- The magnetic part of a cage rotor, for a two-pole, 50 Hz motor running in oil at 2,815 rpm.
- Stator round it: bore 70 mm, 124 mm long, 24 slots. The air gap is to be 0.3 mm on each side.
- Shaft: seat 22.03 mm, with a 24.5 mm collar against one end of the core.
- Cage: 16 aluminium bars of about 73 mm² each, die-cast into the core under pressure, with end rings from 28 to 68.4 mm diameter on both end faces. The outside is ground afterwards.
- Torque: 2.85 Nm, either direction, as smooth as possible.
- One a motor, 3,000 motors a year.

The field in the rotor changes all the time, so solid iron would carry eddy currents. The core is a stack of 248 sheets of M400-50A, each 0.5 mm thick. At this volume they are stamped and interlocked.

- **Diameter:** the sheets are stamped at 69.8 mm, and the core is ground to 69.4 mm once the cage is cast. In the 70 mm stator that gives the 0.3 mm gap. Sheets stamped at 69.4 mm would leave nothing to grind: taking the same 0.2 mm off each side would widen the gap to 0.5 mm.
- **Bar holes:** drop-shaped, 7.5 mm wide outside and 5 mm inside. The teeth between them then stay about 4.2 mm wide from top to foot, so the flux meets no narrow place. Parallel holes would pinch the teeth near the shaft.
- **Bridge:** 1.15 mm of steel closes each hole toward the gap, and grinding leaves 0.95 mm of it. It keeps the molten aluminium in, and is wider than two sheets, so it can be stamped cleanly.
- **Skew:** the holes turn 15° over the length, one stator slot. No bar faces a slot mouth along its whole length, which evens out the torque.
- **Bore:** 22 mm, 0.03 tight on the shaft, to be shrunk on.

The part in CadQuery (millimetres):

```python
"""Rotor core."""

from math import acos, cos, sin
import cadquery as cq


class Ring:
    def __init__(self, bore, d, width):
        self.bore = bore
        self.d = d
        self.width = width


STATOR = Ring(70, 122, 124)
AIR_GAP = 0.3
SLOTS = 24
ROTOR = Ring(22, STATOR.bore - 2 * AIR_GAP, STATOR.width)
BARS, BAR_D, BAR_R, BAR_FOOT_D, BAR_FOOT_R, SKEW = 16, 7.5, 30, 5, 23.5, 360 / SLOTS  # drop-shaped bars, skewed by one stator slot


def rotor_bar():
    lean = acos((BAR_FOOT_D - BAR_D) / 2 / (BAR_R - BAR_FOOT_R))
    head_x, head_y = BAR_R + BAR_D / 2 * cos(lean), BAR_D / 2 * sin(lean)
    foot_x, foot_y = BAR_FOOT_R + BAR_FOOT_D / 2 * cos(lean), BAR_FOOT_D / 2 * sin(lean)
    return (
        cq.Workplane("XY")
        .moveTo(head_x, -head_y)
        .threePointArc((BAR_R + BAR_D / 2, 0), (head_x, head_y))
        .lineTo(foot_x, foot_y)
        .threePointArc((BAR_FOOT_R - BAR_FOOT_D / 2, 0), (foot_x, -foot_y))
        .close()
        .twistExtrude(ROTOR.width, SKEW)
    )


def make_washer(size):
    return cq.Workplane("XY").circle(size.d / 2).circle(size.bore / 2).extrude(size.width)


stock = 0.4  # on the outside diameter, ground off after the cage is cast

core = make_washer(Ring(ROTOR.bore, ROTOR.d + stock, ROTOR.width))
bar = rotor_bar()
for i in range(BARS):
    core = core.cut(bar.rotate((0, 0, 0), (0, 0, 1), i * 360 / BARS))

result = core
```
